Please design the piston for a seawater damper that lets an instrument frame sink slowly to the seabed.

It runs in a honed titanium tube of 40 mm bore, and sits on a 25 mm titanium rod that ends in a shoulder and an M16 × 2 thread. Take the shoulder as datum. The thread starts 4 mm above it. A separate nut locks down on the piston from above, with a neck 21 mm across and 22 high under a wide head. With the rod fully up, a window in the tube's side begins 25.5 mm above the shoulder, and the seal must never reach it. The seal is a 35 × 3 O-ring, which we stock.

In water the frame pulls with 1,324 N. Hanging in air on the crane it can reach 6,000 N, and the piston then lands on a ring 34 to 37.8 mm across. The piston enters the tube from below. Two are needed a year.

A piston that slides in titanium shouldn't be titanium, which galls on itself, so this one is turned from phosphor bronze. It is 39.8 mm across, 0.1 clear all round, and 24 mm long, so that all of it stays below the window.

The O-ring's groove is 35.2 mm across and 4 wide. That leaves 2.4 mm for a 3 mm ring, a squeeze of 20%. It starts 8 mm above the shoulder, which keeps the ring 13.5 mm short of the window.

Of its M16 thread, 20 mm meet the rod's. At 6,000 N about half of π × 14 × 20, or 440 mm², shears at 14 MPa. The landing ring is 214 mm² and sees 28 MPa.

The top edge is chamfered by 1 mm, as it enters the tube first. Two 4 mm holes in the top face, 27 apart, take a flat forked pin spanner, slipped in under the nut's head. They lie just outside the nut's neck, so the piston can be held while the nut is tightened.

The model, in OpenSCAD:

```openscad
// Damper piston. Its seal never rises to the window in the tube's side.

$fn = 96;

DAMPER_D = 48;
DAMPER_WALL = 4;
PISTON_H = 24;
ROD_THREAD = 16;
DAMPER_GROOVE_D = 35.2;
GROOVE_W = 4;

PISTON_R = DAMPER_D / 2 - DAMPER_WALL - 0.1;
PISTON_GROOVE_Z = 8;

eps = 0.01;

// Squeezes a 3 mm O-ring by 20%.
function damper_groove(z) = [
    [PISTON_R, z],
    [DAMPER_GROOVE_D / 2, z],
    [DAMPER_GROOVE_D / 2, z + GROOVE_W],
    [PISTON_R, z + GROOVE_W]
];

module spanner_holes(z, d = 4, depth = 6) {
    for (x = [-13.5, 13.5])
        translate([x, 0, z - depth])
            cylinder(d = d, h = depth + eps);
}

module piston() {
    difference() {
        rotate_extrude()
            polygon(concat(
                [[ROD_THREAD / 2, 0], [PISTON_R, 0]],
                damper_groove(PISTON_GROOVE_Z),
                [
                    [PISTON_R, PISTON_H - 1],
                    [PISTON_R - 1, PISTON_H],
                    [ROD_THREAD / 2, PISTON_H]
                ]
            ));
        spanner_holes(PISTON_H);
    }
}

piston();
```
